- Back of a wall-hung blind drive; carries its gearbox and battery. 50,000 a year, indoors, 0 to 45 °C.
- Datum: lower end, middle, wall face. Positions are (across, height), then depth, in mm.
- Cover: 52 wide, heights 12.4 to 199, elliptical ends, 2 mm wall. Its screw bosses end at (±7, 189.3) depth 11 and (±18.2, 36) depth 18.
- Gearbox: 33 wide, heights 132 to 184, back at depth 1.6, toward which its sides and top taper 1° from depth 10; below height 138.4 it reaches 21.4 left. Undersides of its two screw feet: (±19.6, 161) depth 8.
- Battery: Ø18.6 × 68, upright from height 26, axis at depth 11.75. A foam pad in the cover presses it toward the wall.
- Motor, hung from the gearbox: Ø24.4, heights 101 to 132, axis 8.1 left, depth 14.3. Two 1.4 mm leads need strain relief.
- Wall: adhesive pads, heights 41.5 to 183.5, or 3 mm screws at heights 7 and 203.5.
- Load: 35 N upward on the gearbox, 45 N at a stall, at depth 24.

The base has to pass up to 45 N from the gearbox to the wall and locate everything else, so one ABS moulding does it all: a 2 mm plate with ribs and towers that draw straight off the core.

The gearbox sits in a recess 0.4 mm deep. The 2.8 mm holes in its feet leave the 2.5 mm screws 0.15 mm of play, and the rib above it, backed by a fin, stands 0.2 mm clear: 0.1 mm as dimensioned and 0.1 mm from the draft of both. So the two foot screws take the upward pull, and the rib is only a backstop. At a stall each 6 mm post gets 22.5 N, or 135 N mm at its root: 9 MPa, where ABS yields near 40. The pull also tips the gearbox about its upper edge, which draws on the two screws with 45 × 16 / 23 = 31 N together; they hold that easily.

Three saddles cradle the battery. Gusseted stops leave it 0.5 mm at each end. The motor's saddle clears it by 0.3 mm, because the gearbox already fixes the motor.

The cover's screws enter from behind through 8 mm towers, whose wells sink the heads. All four lie above or below the pads, so they stay reachable. A lip inside the cover's wall, with 0.2 mm play, aligns the two and is broken beside the lower towers and gearbox feet.

Tabs 11.2 mm wide take the wall screws. The lower hole is a slot, which forgives drilling errors. A slotted rib pinches the motor leads.

The part in build123d (millimetres):

```python
"""Base."""

import math
from build123d import *

LENGTH = 209
WIDTH = 52
WALL, DRAFT = 2, 2
BODY_MID, BODY_HALF = 105.7, 93.3
END_RATIO = 0.67  # height of the elliptical ends over the half width
PLATE = 2
TAB_W, TAB_EDGE_R, TAB_ROOT_RS = 11.2, 0.6, (8, 5.5)  # root blends of the lower and the upper tab
TAB_HOLE, TAB_HOLE_Y = 3.6, 203.5
TAB_SLOT, TAB_SLOT_Y = (6.2, 3.2), 7
LIP, LIP_TOP, LIP_PLAY, LIP_BREAK = 1.2, 5, 0.2, 10  # the lip is broken beside the screw bosses
RIB = 1.2
MOTOR_X, MOTOR_Y, MOTOR_Z = -8.1, 132, 14.3  # middle of the motor's face
CASE_Z = 1.6
CASE_SPLIT = 10
CASE_HALF = 16.5
CASE_TOP = 184
CASE_R = 10
BAY_X, BAY_TO = 21.4, MOTOR_Y + 6.4  # room for the head of the motor's left screw
FOOT_T = 2
CASE_SCREWS = [(-19.6, 161), (19.6, 161)]
MOTOR_D = 24.4
MOTOR_L = 30.8
MOTOR_SADDLE_Y, MOTOR_PLAY, SADDLE_T = 112, 0.3, 1.4
CELL_D, CELL_L, CELL_Y, CELL_Z = 18.6, 68, 26, 11.75
CRADLE_YS, CELL_PLAY, GUSSET_L = (45, 63, 81), 0.5, 4.5
LEAD_D, CLIP_AT = 1.4, (14.5, 86, 7.5)
LARGE = (2, 2.8, 5.2)
SHELL_SCREWS = [(side * x, y, z) for x, y, z in ((7, 189.3, 11), (18.2, 36, 18)) for side in (-1, 1)]  # z: where tower and boss meet
TOWER_D, TOWER_BORE, TOWER_T = 8, 5.4, 2
UP = (Align.CENTER, Align.CENTER, Align.MIN)


def tan(degrees):
    return math.tan(math.radians(degrees))


def level(z):
    return Plane.XY.offset(z)


def outline(z, half, tip, flare=0):
    """The body's outline at depth z: straight sides and elliptical ends. flare widens the lower end."""
    straight = tip - END_RATIO * half
    with BuildSketch(level(z)) as sketch:
        with BuildLine():
            top = EllipticalCenterArc((0, BODY_MID + straight), half, END_RATIO * half, start_angle=0, arc_size=180)
            bottom = EllipticalCenterArc((0, BODY_MID - straight), half + flare, END_RATIO * half, start_angle=180, arc_size=180)
            Line(top @ 1, bottom @ 0)
            Line(bottom @ 1, top @ 0)
        make_face()
    return sketch.sketch


def posts(places, tip, root, d, draft=0.7):
    """Round posts of diameter d at depth tip, that thicken toward depth root."""
    radii = (d / 2, d / 2 + abs(root - tip) * tan(draft))
    with BuildPart() as part:
        with Locations(*[(x, y, min(tip, root)) for x, y in places]):
            Cone(*(radii if tip < root else radii[::-1]), abs(root - tip), align=UP)
    return part.part


def bores(places, mouth, end, d, lead=0.3):
    """Straight holes from depth mouth to depth end, with a lead-in."""
    with BuildPart() as part:
        with Locations(*[Location((x, y, mouth), (0 if end > mouth else 180, 0, 0)) for x, y in places]):
            Cylinder(d / 2, abs(end - mouth), align=UP)
            if lead:
                Cone(d / 2 + lead, d / 2, lead, align=UP)
    return part.part


def rib(x0, x1, y0, y1, root, tip, draft=0.6):
    """A rib or block with these sizes at depth root, that thins toward depth tip."""
    with BuildPart() as part:
        with BuildSketch(Plane(origin=((x0 + x1) / 2, (y0 + y1) / 2, root), x_dir=(1, 0, 0), z_dir=(0, 0, 1 if tip > root else -1))):
            Rectangle(abs(x1 - x0), abs(y1 - y0))
        extrude(amount=abs(tip - root), taper=draft)
    return part.part


def case_outline(z, inset=0, bottom=MOTOR_Y):
    with BuildSketch(level(z)) as sketch:
        with Locations((0, bottom)):
            Rectangle(2 * (CASE_HALF - inset), CASE_TOP - inset - bottom, align=(Align.CENTER, Align.MIN))
        fillet(sketch.vertices().group_by(Axis.Y)[-1], CASE_R - inset)
        with Locations((0, bottom)):
            Rectangle(BAY_X - inset, BAY_TO - inset - bottom, align=(Align.MAX, Align.MIN))
    return sketch.sketch


with BuildPart() as base:
    with BuildSketch() as plate:
        add(outline(0, WIDTH / 2, BODY_HALF))
        with Locations((0, LENGTH / 2)):
            SlotOverall(LENGTH, TAB_W, rotation=90)
        for end, radius in zip((BODY_MID - BODY_HALF, BODY_MID + BODY_HALF), TAB_ROOT_RS):
            fillet([v for v in plate.vertices() if abs(abs(v.X) - TAB_W / 2) < 0.01 and abs(v.Y - end) < 1], radius)
    extrude(amount=PLATE)
    # The tabs' edges are rounded; the body's rim stays square under the shell
    fillet(base.edges().group_by(Axis.Z)[-1], TAB_EDGE_R)
    extrude(outline(0, WIDTH / 2, BODY_HALF), amount=PLATE)
    with BuildSketch():
        with Locations((0, TAB_HOLE_Y)):
            Circle(TAB_HOLE / 2)
        with Locations((0, TAB_SLOT_Y)):
            SlotOverall(*TAB_SLOT, rotation=90)
    extrude(amount=PLATE, mode=Mode.SUBTRACT)
    # Lip that locates the shell
    rim = lambda z, inset: outline(z, WIDTH / 2 - inset, BODY_HALF - inset)
    outer, lean = WALL + LIP_PLAY, (LIP_TOP - PLATE) * tan(DRAFT)
    with BuildPart() as lip:
        loft([rim(PLATE, outer), rim(LIP_TOP - 0.4, outer + lean), rim(LIP_TOP, outer + lean + 0.3)], ruled=True)
        loft([rim(PLATE, outer + LIP + lean), rim(LIP_TOP, outer + LIP + lean / 2)], mode=Mode.SUBTRACT)
        for y in (SHELL_SCREWS[2][1], CASE_SCREWS[0][1]):
            add(rib(-WIDTH / 2, WIDTH / 2, y - LIP_BREAK / 2, y + LIP_BREAK / 2, LIP_TOP, PLATE, 2), mode=Mode.SUBTRACT)
    # Seat of the gearbox, and the rib that backs up its foot screws against the upward pull
    extrude(case_outline(CASE_Z, -0.1, MOTOR_Y - 0.2), amount=PLATE - CASE_Z, mode=Mode.SUBTRACT)
    add(rib(-2.5, 2.5, CASE_TOP + 0.1, CASE_TOP + 0.1 + RIB + 0.2, PLATE, CASE_SPLIT - 2))
    add(rib(-RIB / 2, RIB / 2, CASE_TOP + 1, BODY_MID + BODY_HALF - outer - 0.8, PLATE, CASE_SPLIT - 2.5))
    add(posts(CASE_SCREWS, CASE_SPLIT - FOOT_T, PLATE, LARGE[2]))
    add(bores(CASE_SCREWS, CASE_SPLIT - FOOT_T, PLATE - 0.6, LARGE[0]), mode=Mode.SUBTRACT)
    # Saddles of the cell and the motor
    for x, z, d, ys, start, length in ((0, CELL_Z, CELL_D, CRADLE_YS, CELL_Y, CELL_L), (MOTOR_X, MOTOR_Z, MOTOR_D + 2 * MOTOR_PLAY, [MOTOR_SADDLE_Y], MOTOR_Y - MOTOR_L - MOTOR_PLAY, MOTOR_L + 1)):
        for y in ys:
            add(rib(x - d / 2 - 1.5, x + d / 2 + 1.5, y - SADDLE_T / 2, y + SADDLE_T / 2, PLATE, CELL_Z - 2))
            add(rib(-WIDTH / 2 + outer + 0.8, x - d / 2, y - RIB / 2, y + RIB / 2, PLATE, LIP_TOP - 0.5))
            add(rib(x + d / 2, WIDTH / 2 - outer - 0.8, y - RIB / 2, y + RIB / 2, PLATE, LIP_TOP - 0.5))
        with Locations(Location((x, start, z), (-90, 0, 0))):
            Cylinder(d / 2, length, align=UP, mode=Mode.SUBTRACT)
    # The cell's end stops, with gussets against a drop
    for y, way in ((CELL_Y - CELL_PLAY, -1), (CELL_Y + CELL_L + CELL_PLAY, 1)):
        add(rib(-6, 6, y, y + way * RIB, PLATE, CELL_Z - 3))
        for x in (-3.5, 3.5):
            add(rib(x - RIB / 2, x + RIB / 2, y + way * RIB / 2, y + way * GUSSET_L, PLATE, CELL_Z - 4))
    # Clip that pinches the two motor leads, so that no pull reaches the terminals
    (x, y, z), grip = CLIP_AT, LEAD_D - 0.05
    add(rib(x - grip - 2, x + grip + 2, y - RIB / 2, y + RIB / 2, PLATE, z + 2))
    add(rib(x - grip, x + grip, y - RIB, y + RIB, z + 2.1, z - LEAD_D / 2), mode=Mode.SUBTRACT)
    # Towers for the rear screws
    for x, y, z in SHELL_SCREWS:
        add(posts([(x, y)], z, PLATE, TOWER_D, 1))
        add(posts([(x, y)], z - TOWER_T, 0, TOWER_BORE, 1), mode=Mode.SUBTRACT)
        add(bores([(x, y)], z - TOWER_T, z, LARGE[1], 0), mode=Mode.SUBTRACT)

result = base.part
```
